- Holds the mechanism that drops a box from a drone: servo, cross shaft and sliding pin.
- Datum: the underside of a flat tray, at the aircraft's centre; x forward, y left, depths downward.
- Tray: M3 nuts at (70, -21), (23, -21), (-28, 32) and (18, 32). A strap 16 x 2 mm runs fore and aft against its underside at y = 0.
- Servo: case 40 x 20 mm on its side, centred at x = 47, depth 13. Its ears bear at y = -38.5, with holes at 48 x 10 mm.
- Shaft: 6 mm, across the aircraft at x = 37, depth 13. It needs support between y = 1 and 7.5, beside a crank.
- Pin: 3 mm, sliding 15.6 mm fore and aft at y = 20, depth 22.5.
- The box hangs on the pin by a steel ring, 16 mm bore and 3 mm wire, at x = -20. The ring must find the pin's line when pushed up by hand.
- Pull: 30 N down. Outdoors. 200 a year.

The servo's output and the shaft share one axis, and the pin slides square to it. All three must stay in line, so I put all their seats in one piece. At 200 a year a mould for this shape wouldn't pay, and milling it would take many set-ups. It is printed in PA12 powder, and the pin and shaft holes are reamed.

A 6 mm base screws to the tray, with a groove 19 by 3.4 mm for the strap. An upright frame takes the servo's ears, with 4 mm holes for threaded inserts. A lug with a 6.2 mm bore steadies the shaft beside the crank.

Two fingers, 8.5 and 14.5 mm thick, carry the pin on both sides of a 7 mm gap, so the 30 N never reaches the servo. The near finger is the longer one and still guides the pin when it is drawn. Between them a V-shaped roof fits the ring's 22 mm outside and centres it on the pin. The pin holes are countersunk on the side from which the pin enters.

The model, in build123d:

```python
"""Release body. X forward, Y to the left, Z up; the tray's underside is at Z = -72."""

from build123d import *

M3_CLEAR = 3.4
BAY_H = 70
TRAY_T = 2
TRAY_Z = -BAY_H - TRAY_T
STRAP_W = 16
STRAP_T = 2
SERVO_X = 47
SERVO_Y = (-68, -30)
SERVO_Z = -85
SERVO_SEAT = -38.5
SERVO_SCREWS = [(SERVO_X + x, SERVO_Z + z) for x in (-24, 24) for z in (-5, 5)]
CRANK_X = SERVO_X - 10
AXLE_HOLE = 6.2
LATCH, LATCH_Z = (-20, 20), -94.5  # x and y of the ring; height of the pin's axis
PIN_HOLE = 3.2
FINGERS, FINGER_W, LUG_Y, BODY_T = ((-32, -23.5), (-16.5, -2)), 12, (1, 7.5), 6
TUNNEL, VEE = (STRAP_W + 3, STRAP_T + 1.4), (20, 9.5)  # width and height of the strap's way, and of the seat that centres the ring on the pin
BODY_SCREWS = ((70, -21), (23, -21), (-28, 32), (18, 32))
RING_BORE, RING_WIRE = 16, 3
UP = (Align.CENTER, Align.CENTER, Align.MIN)
CUT = Mode.SUBTRACT
ACROSS = Plane(origin=(0, 0, 0), x_dir=(1, 0, 0), z_dir=(0, 1, 0))  # its Z is the airframe's Y, its Y points down


def block(xs, ys, zs, mode=Mode.ADD):
    with Locations((sum(xs) / 2, sum(ys) / 2, sum(zs) / 2)):
        Box(abs(xs[1] - xs[0]), abs(ys[1] - ys[0]), abs(zs[1] - zs[0]), mode=mode)


def rod(d, z0, z1, at=((0, 0),), mode=Mode.ADD, plane=Plane.XY):
    with Locations(*[plane.location * Pos(u, v, min(z0, z1)) for u, v in at]):
        Cylinder(d / 2, abs(z1 - z0), align=UP, mode=mode)


def bore(d, z0, z1, at=((0, 0),), plane=Plane.XY):
    rod(d, z0, z1, at, CUT, plane)


def turned(*profile, mode=Mode.ADD, plane=Plane.XY):
    """Revolves (radius, height) points about the plane's normal."""
    with BuildSketch(Plane(plane.origin, plane.x_dir, -plane.y_dir), mode=Mode.PRIVATE) as section:
        Polygon(*profile, align=None)
    revolve(section.sketch, Axis(plane.origin, plane.z_dir), mode=mode)


top, under = TRAY_Z, TRAY_Z - BODY_T
x0, x1, front = SERVO_X - 29, SERVO_X + 29, SERVO_Y[1] - 0.5
with BuildPart() as body:
    with BuildSketch(Plane.XY.offset(under)) as base:
        Polygon((x0, SERVO_SEAT), (x1, SERVO_SEAT), (x1, -14), (46, -14), (46, 26), (26, 37), (-34, 37), (-34, 10), (x0, 10), align=None)
        fillet([v for v in base.vertices() if v.Y > SERVO_SEAT], 2)
    extrude(amount=BODY_T)
    block((x0, x1), (-TUNNEL[0] / 2, TUNNEL[0] / 2), (top - TUNNEL[1], top), CUT)
    block((x0, x1), (SERVO_SEAT, front), (SERVO_Z - 13.5, top))
    fillet(body.edges().filter_by(Axis.Y).group_by(Axis.Z)[0], 3)
    block((SERVO_X - 20.3, SERVO_X + 20.3), (SERVO_SEAT, front + 1), (SERVO_Z - 10.3, top), CUT)
    bore(4, SERVO_SEAT, front, [(x, -z) for x, z in SERVO_SCREWS], ACROSS)
    block((CRANK_X - FINGER_W / 2, CRANK_X + FINGER_W / 2), LUG_Y, (SERVO_Z, under))
    rod(FINGER_W, *LUG_Y, [(CRANK_X, -SERVO_Z)], plane=ACROSS)
    turned((0, LUG_Y[0]), (AXLE_HOLE / 2, LUG_Y[0]), (AXLE_HOLE / 2, LUG_Y[1] - 0.5), (AXLE_HOLE / 2 + 0.5, LUG_Y[1]), (0, LUG_Y[1]),
           mode=CUT, plane=Plane((CRANK_X, 0, SERVO_Z), z_dir=(0, 1, 0)))
    with BuildSketch(Plane.YZ.offset(FINGERS[0][1])):
        with Locations((LATCH[1], under - VEE[1] / 2)):
            Rectangle(*VEE)
        with Locations((LATCH[1], LATCH_Z)):
            Rectangle(RING_BORE + 2 * RING_WIRE, RING_BORE + 2 * RING_WIRE, rotation=45, mode=CUT)
    extrude(amount=FINGERS[1][0] - FINGERS[0][1])
    for span in FINGERS:
        block(span, (LATCH[1] - FINGER_W / 2, LATCH[1] + FINGER_W / 2), (LATCH_Z, under))
        rod(FINGER_W, *span, [(LATCH[1], LATCH_Z)], plane=Plane.YZ)
        turned((0, span[0]), (PIN_HOLE / 2, span[0]), (PIN_HOLE / 2, span[1] - 0.6), (PIN_HOLE / 2 + 0.6, span[1]), (0, span[1]),
               mode=CUT, plane=Plane((0, LATCH[1], LATCH_Z), z_dir=(1, 0, 0)))
    bore(M3_CLEAR, under, top, BODY_SCREWS)

result = body.part
```
